Closes the rear end of an air cylinder and takes the piston's blow when it retracts.

- Depths are from the body's rear face. The seat is 52 mm across. From 10.8 mm deep it narrows to 51 mm in a cone at 30° to the axis, which stops the cover.
- A DIN 472 ring, 52 x 2, holds it from behind, at 4.5 to 6.5 mm deep. The opening between the ring's lugs is about 40 mm.
- The piston's bumper, 42 mm outside and 28 mm inside, lands on the inner face at 11.5 mm deep.
- An O-ring of 49 x 1.5 mm seals it in the seat.
- Blow: 6.7 kN. Proof pressure: 1.5 MPa.
- Nothing may stand out of the rear face.
- It must not be possible to fit it backwards.

The blow rules here: proof pressure gives only 1.5 x π/4 x 52² = 3.2 kN. I turn the cover from 6061-T6 bar.

The flange is 51.9 mm across and 5 mm thick, which fills the space from ring to bumper. A boss of 34 mm passes through the ring's opening, clears the lugs by about 3 mm, and thickens the middle to 8 mm. It still ends 3.5 mm inside the body.

The gasket groove is 2 mm wide with a root of 49.6 mm. That leaves the O-ring 1.2 mm, a squeeze of 20%.

Only the flange's inner edge is chamfered, at the seat's own 30°. Put in backwards, the square edge meets the cone too early, the flange stops 5.9 mm from the body's face, and 1.4 mm is left for a 2 mm ring. The fitter can't close it wrongly.

The part in CadQuery (millimetres):

```python
"""Head cover. Inner face on z = 0, boss downward."""

import math
import cadquery as cq

EDGE = 0.4  # broken edges
LEAD_ANGLE = 30
LEAD_SLOPE = math.tan(math.radians(LEAD_ANGLE))
SEAT_D = 52
RELIEF_D = 51
COVER_D, FLANGE_T = 51.9, 5
COVER_CHAMFER = (COVER_D - RELIEF_D) / 2 / LEAD_SLOPE  # on the inner edge only: a reversed cover stands proud, and its ring won't go in
BOSS_D = 34
HEAD_BOSS_H = 3
GASKET_ROOT_D, GASKET_GROOVE_W = 49.6, 2


def half_section(*points):
    """A profile of (radius, z) corners, to revolve about z."""
    return cq.Workplane("XZ").polyline(points).close()


def ring_room(inner_d, outer_d, z, width):
    """The section of a plain ring or groove."""
    return half_section((inner_d / 2, z), (outer_d / 2, z), (outer_d / 2, z + width), (inner_d / 2, z + width))


r, boss, end = COVER_D / 2, BOSS_D / 2, -FLANGE_T - HEAD_BOSS_H
cover = half_section((0, 0), (RELIEF_D / 2, 0), (r, -COVER_CHAMFER), (r, -FLANGE_T), (boss, -FLANGE_T),
                     (boss, end + EDGE), (boss - EDGE, end), (0, end)).revolve(360, (0, 0, 0), (0, 1, 0))
groove = ring_room(GASKET_ROOT_D, SEAT_D, -(FLANGE_T + GASKET_GROOVE_W) / 2, GASKET_GROOVE_W).revolve(360, (0, 0, 0), (0, 1, 0))

result = cover.cut(groove)
```
